Design the beam of a ball-screw slide; 160 a year. Lengths start at the motor's face, heights at the beam's underside.

End plates stand against it at 9 and 634 mm. Each has M4 screws 10 mm either side of centre, 11 mm high, and 3 mm pins at 15 mm, 3.5 mm high. They hold the screw axis 50 mm high. The 15 mm guide rail's foot lies 33 mm below that axis, with M3 holes every 40 mm from 66 mm. A bearing block takes two M4 at 32.5 mm, 11 mm off centre.

Supports below have 4 mm pins on the centreline, 3 mm proud, and M4 screws 10 mm off centre at 57, 107, 507, 557 and 607 mm. Between them the beam carries 208 N.

Sensors on M3 nuts must slide along the sides, 11 mm high. Their gap starts 2.5 mm from the side, and a flag runs in it 24 to 25 mm off centre. The carriage clears 30 mm.

Sensors that slide along both sides call for slots, so I start from our slotted 6063-T6 profile, 40 × 20 mm, sawn and squared to 625 mm. Its sides, 20 mm off centre, put the flag inside the sensor gap.

The rail lies in a seat 15.1 mm wide, milled 3 mm deep to bring its foot to 17 mm. The lips of the bottom slot are opened to 4.03 mm as a keyway for the support pins. Seat and keyway are cut from the same side face, so the rail runs parallel to the pins.

M4 threads in two rows 20 mm apart take the support screws. The ends have threads, and slip holes for the plates' pins.

Stiffness is the limit. With 208 N midway between fixings 400 mm apart, the beam sags 208 × 400³ / (48 × 69,000 × 21,000) = 0.2 mm, before the supports give.

The model, in CadQuery:

```python
"""Slide base. The lips of its bottom slot are milled to a keyway for the pins of its supports."""

import cadquery as cq

PITCH = {3: 0.5, 4: 0.7}
TAP_DRILL = {3: 2.5, 4: 3.3}
DOWEL, PLATE_DOWEL, DOWEL_OUT = (4, 10), (3, 8), 3  # ISO 2338: across, long
DOWEL_FIT = 0.03  # stock dowel reamers are so much under size for a press fit, and over size for a slip fit
DOWEL_SLIP = DOWEL[0] + DOWEL_FIT
LEAD_IN = 0.3
SIDES = (-1, 1)
STROKE = 500
SLIDE_L = STROKE + 143
PLATE_T = 9
BASE_W = 40
BASE_H = 20
MOUNT_Y, MOUNT_X = 10, (57, 107, 157, 257, 357, 457, 507, 557, 607)
SIDE_SLOT_Z, SMALL_SLOT = 11, (4.5, 1.5, 8.2, 4)  # opening, lip, width and depth of the room
RAIL_SEAT_Z, RAIL_X, RAIL_L, SEAT_PLAY = 17, 58.5, 575, 0.1
RAIL_W, RAIL_PITCH = 15, 40  # MGN15H
SUPPORT_X = 39.5


def tapped(work, size, depth):
    """Cuts blind tapped holes at the points in hand."""
    return work.cboreHole(TAP_DRILL[size], size, depth, depth + 3 * PITCH[size])


def small_slot(opening=SMALL_SLOT[0]):
    """The corners of a sensor slot, as (depth below the face, offset along it)."""
    _, lip, width, depth = SMALL_SLOT
    half = [(0, opening / 2), (lip, opening / 2), (lip, width / 2), (lip + depth, width / 2)]
    return [(d, -s) for d, s in half] + half[::-1]


def hole_line(side, z, into):
    """The small vee that marks a row of mounting holes along the base."""
    return [(side * (MOUNT_Y - 0.6), z), (side * MOUNT_Y, z + into * 0.5), (side * (MOUNT_Y + 0.6), z)]


KEYWAY_W = DOWEL_SLIP
RAIL_SEAT_W = RAIL_W + SEAT_PLAY
RAIL_MIDDLE = RAIL_X + RAIL_L / 2
PORTS = [(side * MOUNT_Y, SIDE_SLOT_Z) for side in SIDES]
PLATE_DOWELS = [(side * 15, 3.5) for side in SIDES]  # they bring each plate's seat onto the screw's axis
SUPPORT_SPOTS = [(SUPPORT_X - 7, side * 11) for side in SIDES]
BASE_ENDS = ((-1, PLATE_T), (1, SLIDE_L - PLATE_T))

start, end = (x for _, x in BASE_ENDS)
base = (
    cq.Workplane("YZ", origin=(start, 0, 0))
    .center(0, BASE_H / 2)
    .rect(BASE_W, BASE_H)
    .extrude(end - start)
    .edges("|X")
    .fillet(0.8)
)

# rail seat, bottom slot, side slots and hole lines
grooves = (
    cq.Workplane("YZ", origin=(start, 0, 0))
    .moveTo(0, (RAIL_SEAT_Z + BASE_H) / 2)
    .rect(RAIL_SEAT_W, BASE_H - RAIL_SEAT_Z)
    .polyline([(s, d) for d, s in small_slot(KEYWAY_W)])
    .close()
)
for side in SIDES:
    grooves = (
        grooves.polyline([(side * (BASE_W / 2 - d), SIDE_SLOT_Z + s) for d, s in small_slot()])
        .close()
        .polyline(hole_line(side, 0, 1))
        .close()
        .polyline(hole_line(side, BASE_H, -1))
        .close()
    )
base = base.cut(grooves.extrude(end - start))

# mounting holes, threaded through below their heads
top = cq.Workplane("XY", origin=(0, 0, BASE_H))
base = (
    base.copyWorkplane(top)
    .pushPoints([(x, side * MOUNT_Y) for side in SIDES for x in MOUNT_X])
    .cboreHole(4, 6, 7)
)

# taps for the rail and the supports
rail_seat = cq.Workplane("XY", origin=(RAIL_MIDDLE, 0, RAIL_SEAT_Z))
base = tapped(base.copyWorkplane(rail_seat).rarray(RAIL_PITCH, 1, 15, 1), 3, 8)
base = tapped(base.copyWorkplane(top).pushPoints(SUPPORT_SPOTS), 4, 10)

# taps and dowel seats for the end plates
for way, x in BASE_ENDS:
    face = cq.Workplane(cq.Plane(origin=(x, 0, 0), xDir=(0, way, 0), normal=(way, 0, 0)))
    base = tapped(base.copyWorkplane(face).pushPoints(PORTS), 4, 13)
    seat_d = PLATE_DOWEL[0] + DOWEL_FIT
    base = (
        base.copyWorkplane(face)
        .pushPoints(PLATE_DOWELS)
        .cskHole(seat_d, seat_d + 2 * LEAD_IN, 90, DOWEL_OUT + 1)
    )

result = base
```
